The crank turns at the side of a toy's body and swings a leg and two links about a pin that circles at 2.3 mm radius. Along the shaft from the body's middle, in mm: the 2 mm steel shaft ends at 16.2, and its last 4.2 is a 1.5 square. The body's wall lies between 14.0 and 15.2 and is split through the shaft's axis, with a 4.35 hole that may serve as a bearing; the round space inside it is 9.0 across. On the pin go two links, each 1.5 thick with a 4.0 eye, centred at 18.65 and 20.35, then an ABS leg hub with a 3.92 bore from 21.2 to 24.7 and a 4.6 cup beyond. A child snaps these on and may pull them off, but the crank must stay. Torque is 2.4 mN m at 230 rpm, and up to 8.8 when stalled. Number a year: 400,000.

The pin turns fully inside an ABS hub, so I choose acetal for low wear, and mould disc, pin and hub as one piece.

The pin is 3.8 mm across and split, with two 0.25 mm barbs that open in the hub's cup. The disc is 9.5 mm wide, enough to surround the pin at its throw. Its outer face is at 17.8 mm, 0.1 mm short of the first link, and its inner face clears the wall by 0.4 mm.

A 4.2 mm hub runs in the wall's hole and steadies the shaft. Inside the wall it grows into a 6.4 mm flange. When a leg is pulled off, the flange meets the wall, so the press on the shaft is not all that holds. This works because the split wall closes round the hub.

The square socket is 1.44 mm for a firm press, with a cone to start it. The mould pulls through the pin's slit, across the shaft, and a side core along the shaft forms the socket and its cone.

The model, in FreeCAD:

```python
"""Crank."""

import math
import FreeCAD as App
import Part
from FreeCAD import Vector

PLAY = 0.2  # on the diameter of a pin in a link's eye
END_PLAY = 0.1
PRESS = 0.06
THROW = 2.3
LINK_T = 1.5
INNER_Y = 18.65  # middle of the inner link
OUTER_Y = INNER_Y + LINK_T + PLAY
LEG_Y = OUTER_Y + LINK_T / 2 + END_PLAY  # inner face of a leg
PIN_D, BARB, BARB_L = 3.8, 0.25, 1.05  # the barbs go in at 25 degrees and let go at 45
SLIT = (1.1, 1.5)
SLIT_Y = 19.4
HUB_L = 4.3
CUP_DEPTH = 0.8
CATCH_Y = LEG_Y + HUB_L - CUP_DEPTH
WALL = 1.2
PAD_Y = 15.2
SHAFT_D, SHAFT_L, SQUARE, SQUARE_L = 2, 32.4, 1.5, 4.2
CRANK_D, CRANK_T, CRANK_HUB = 9.5, 2.2, 4.2
KEEP_D, KEEP_Y = 6.4, PAD_Y - WALL - 0.35  # a flange inside the wall keeps the crank on when its leg is pulled off
CRANK_Y = INNER_Y - LINK_T / 2 - END_PLAY  # outer face of the disc


def rod(d, start, end, end_d=None):
    """A cylinder, or a cone, between two points."""
    start = Vector(*start)
    way = Vector(*end) - start
    if end_d:
        return Part.makeCone(d / 2, end_d / 2, way.Length, start, way)
    return Part.makeCylinder(d / 2, way.Length, start, way)


def turned(points):
    """A profile of (radius, y) points, revolved about the y axis."""
    outline = Part.makePolygon([Vector(x, y, 0) for x, y in points + points[:1]])
    return Part.Face(outline).revolve(Vector(0, 0, 0), Vector(0, 1, 0), 360)


def slit(root, tip, widths):
    """The gap between two prongs along y, in the plane x = 0. Its root is round."""
    way, (narrow, wide) = math.copysign(1, tip - root), (w / 2 for w in widths)
    right = Vector(narrow, root + way * narrow, -6)
    left = Vector(-narrow, root + way * narrow, -6)
    sides = Part.makePolygon([right, Vector(wide, tip + way * 0.1, -6), Vector(-wide, tip + way * 0.1, -6), left])
    arc = Part.Arc(left, Vector(0, root, -6), right).toShape()
    return Part.Face(Part.Wire(sides.Edges + [arc])).extrude(Vector(0, 0, 12))


def snap_pin(root, catch, slit_root, widths=SLIT):
    """A split pin along y, of one diameter from root to catch, with two barbs beyond."""
    way, r = math.copysign(1, catch - root), PIN_D / 2
    tip = catch + way * BARB_L
    barb = turned([(0, catch), (r - BARB, catch), (r, catch + way * BARB), (r, catch + way * (BARB + 0.05)),
                   (r - BARB, tip - way * 0.2), (r - 0.6, tip), (0, tip)])
    pin = rod(PIN_D, (0, root, 0), (0, catch + way * 0.2, 0))
    pin = pin.fuse([barb.translated(Vector(x, 0, 0)) for x in (BARB, -BARB)]).removeSplitter()
    return pin.cut(slit(slit_root, tip, widths))


def make_crank():
    """Along y, with its pin straight above the shaft. The faces of the disc are slightly coned, for draft."""
    inner, hub_end, r = CRANK_Y - CRANK_T, SHAFT_L / 2 - SQUARE_L + 0.1, CRANK_D / 2
    crank = turned([(0, hub_end), (CRANK_HUB / 2, hub_end), (KEEP_D / 2, hub_end + 0.3), (KEEP_D / 2, KEEP_Y - 0.04),
                    (CRANK_HUB / 2, KEEP_Y), (CRANK_HUB / 2, inner),
                    (r, inner + 0.08), (r, CRANK_Y - 0.4), (r - 0.3, CRANK_Y - 0.12), (0, CRANK_Y)])
    pin = snap_pin(CRANK_Y - 0.5, CATCH_Y, SLIT_Y)
    crank = crank.fuse(pin.translated(Vector(0, 0, THROW))).removeSplitter()
    side = SQUARE - PRESS
    crank = crank.cut(Part.makeBox(side, SHAFT_L / 2 - hub_end, side, Vector(-side / 2, hub_end, -side / 2)))
    crank = crank.cut(rod(SHAFT_D + 0.3, (0, hub_end, 0), (0, hub_end + 0.5, 0), SQUARE - 0.2))
    return crank.removeSplitter()


result = make_crank()
Part.show(result)
```
